Design the large wheel of a middle spur stage in a robot's wrist drives. It meshes with a ground pinion of module 2, 17 teeth, 20° and a profile shift of +0.4, at a centre distance of 100 mm. The ratio is 83:17.

The wheel sits on a shaft seat 28.07 mm in diameter and 18 long, against a shoulder 34 mm across, which is the datum. The pinion's teeth run from 2 mm behind the shoulder's face to 19 ahead of it. The case's roof is 21 ahead, and its wall is 89 from the shaft's axis. An 8 mm wide key, 14 long over its round ends, stands 3 mm out of the seat.

Peak torque is 475 N m, in both directions, at up to 130 rpm. One robot has two, one in oil and one in grease, so we need 400 a year. The mesh may have no more than 0.03 mm of play.

Little play and reversing load ask for hard, ground teeth. The wheel is turned and hobbed from 16MnCr5, case hardened, then ground. It has 83 teeth of module 2. A shift of −0.4 balances the pinion's and keeps the 100 mm centres. Each tooth is 0.015 mm thin, half of the play allowed.

At peak the teeth carry 475 / 0.083 = 5.7 kN over an 18 mm face. The pinion overlaps that face on both sides, so a small axial error costs no contact.

The key alone couldn't carry the torque: 34 kN on about 18 mm² would crush it. So the bore is 28.00 mm and the wheel is shrunk on. The 0.07 mm of interference presses with some 250 MPa and holds about 770 N m by friction. To go on with 0.03 mm to spare, the fit must open by 0.10 mm. Heat alone would take some 300 K and soften the hardened teeth, so the wheel is warmed to no more than 180 °C and the shaft is cooled in liquid nitrogen, which gives about 0.05 mm each. The broached keyway clears the key's top by 0.3 mm. The key is no safeguard at peak: at 400 MPa it yields under about 100 N m, so the shrink fit has to hold alone. The web stays a plain disc.

The part in CadQuery (millimetres):

```python
"""Second wheel. z = 0 is the floor of the gear case; the shaft's shoulder, against which the wheel sits, is at z = 42, and ahead is +z."""

import math
import cadquery as cq

ORIGIN = (0, 0, 0)


def polar(r, angle):
    return r * math.cos(math.radians(angle)), r * math.sin(math.radians(angle))


def spread(count, first=0):
    return [first + 360 * k / count for k in range(count)]


PRESSURE_ANGLE = math.radians(20)


class Gear:
    """Spur teeth, from z0 to z1 over the floor of their gear case; shift: of the profile, in modules."""

    def __init__(self, module, teeth, z0, z1, shift):
        self.module = module
        self.teeth = teeth
        self.z0 = z0
        self.z1 = z1
        self.shift = shift

    @property
    def r(self):
        return self.module * self.teeth / 2

    @property
    def base(self):
        return self.r * math.cos(PRESSURE_ANGLE)

    @property
    def tip(self):
        return self.r + (1 + self.shift) * self.module

    @property
    def root(self):
        return self.tip - 2.25 * self.module


BACKLASH, SHIFT = 0.015, 0.4  # off each tooth; the shift thickens the pinions' teeth
SECOND_WHEEL = Gear(2, 83, 42, 60, -SHIFT)
CASE_TOP = 81
WHEEL_SEAT = 28
KEY_W = 8  # DIN 6885 A
KEYWAY_TO = WHEEL_SEAT / 2 + 3.3


def half_tooth(gear, r):
    """Half the angle that an involute tooth of 20 degrees takes up at this radius."""
    thickness = gear.module * (math.pi / 2 + 2 * gear.shift * math.tan(PRESSURE_ANGLE)) - BACKLASH
    roll = math.acos(min(gear.base / r, 1))
    return math.degrees(thickness / (2 * gear.r) + math.tan(PRESSURE_ANGLE) - PRESSURE_ANGLE - math.tan(roll) + roll)


def teeth(gear):
    """The outline of the teeth, one of them on +x."""
    root, tip = gear.root, gear.tip
    flank = [(r, half_tooth(gear, r)) for r in (root + (tip - root) * (k / 4) ** 1.5 for k in range(5))]
    foot, step = flank[0][1], 360 / gear.teeth
    sketch = cq.Workplane("XY", origin=(0, 0, gear.z0)).moveTo(*polar(root, -foot))
    for a in spread(gear.teeth):
        rising = [polar(r, a - half) for r, half in flank]
        falling = [polar(r, a + half) for r, half in reversed(flank)]
        sketch = (
            sketch
            .spline(rising[1:], includeCurrent=True)
            .threePointArc(polar(tip, a), falling[0])
            .spline(falling[1:], includeCurrent=True)
            .threePointArc(polar(root, a + step / 2), polar(root, a + step - foot))
        )
    return sketch.close()


wheel = (
    teeth(SECOND_WHEEL)
    .extrude(SECOND_WHEEL.z1 - SECOND_WHEEL.z0)
    .faces(">Z").workplane(origin=ORIGIN)
    .hole(WHEEL_SEAT)
    .edges(cq.selectors.RadiusNthSelector(0))
    .chamfer(0.3)
)
keyway = cq.Workplane("XY").box(KEYWAY_TO, KEY_W, 4 * CASE_TOP, centered=(False, True, True))

result = wheel.cut(keyway)
```
